Each end of a twin-bore air actuator has a cover, and this piece seals the joint. The same piece should serve both ends.

- Datum: midway between the bores, x across, y up.
- It lies in a recess 1.2 mm deep in the body's end: circles of 21.6 mm round the 18 mm bores at (±15.2, 0), circles of 6 mm round the 3 mm air holes at (±24.7, 9.5), and a slot 2 mm wide that joins the two large circles.
- The cover is flat over the recess. Its spigots, 17.9 mm across, stand in the bores.
- Bores and air holes carry up to 1.0 MPa, and neighbours can differ in pressure.
- Greased air, 5 to 50 °C.
- 40,000 a year.

Four openings on two separate circuits need four closed rings, and loose O-rings would be slow to place. One nitrile moulding joins them in the shape of a pair of spectacles.

The cord is 1.2 mm wide and 1.5 mm high, so the 1.2 mm recess squeezes it by 20%. With 0.15 mm of play to the recess wall, the large rings measure 21.3 mm outside and 18.9 mm inside, which clears the spigots. The small ones are 5.7 mm outside, with 3.3 mm holes that leave the air path free. Each small ring merges with its large neighbour, since their recesses overlap. The recess leaves a sharp point of metal in each of the four notches where they merge, so the notches are rounded in plan to only 0.15 mm, which gives 0.15 mm of play there too. The 0.45 mm rounding of the faces, used here as well, would carry the rubber 0.4 mm over that point, where the cover could nip it.

A web, 1.6 mm wide and only 0.9 mm thick, links the two halves without being squeezed. Both faces have the same 0.45 mm rounding and the web lies at mid-height, so the gasket fits either end, whichever face lies outward.

The model, in CadQuery:

```python
"""Cover gasket."""

import cadquery as cq

SIDES = (-1, 1)
BORE_Y = 15.2
BORES = [(s * BORE_Y, 0) for s in SIDES]
PASSAGE_Y = 24.7
PASSAGE_V = 9.5
PASSAGES = [(s * PASSAGE_Y, PASSAGE_V) for s in SIDES]
CORD_W = 1.2
CORD_H = 1.5
CORD_R = 0.45
CORD_PLAY = 0.15
GASKET_SEAT_D = 21.6
TRACK_W = 6
WEB_W = 1.6
WEB_T = 0.9

big, small = GASKET_SEAT_D / 2 - CORD_PLAY, TRACK_W / 2 - CORD_PLAY


def discs(places, r):
    return cq.Workplane("XY").pushPoints(places).cylinder(CORD_H, r)


gasket = (
    discs(BORES, big)
    .union(discs(PASSAGES, small))
    .edges("|Z")
    .filter(lambda e: 0.1 < e.Center().y < PASSAGE_V - 0.1)
    .fillet(CORD_PLAY)  # centred on the recess's sharp points
    .cut(discs(BORES, big - CORD_W))
    .cut(discs(PASSAGES, small - CORD_W))
    .faces("|Z")
    .edges()
    .fillet(CORD_R)
    .union(cq.Workplane("XY").box(2 * (BORE_Y - big) + CORD_W, WEB_W, WEB_T))
)

result = gasket
```
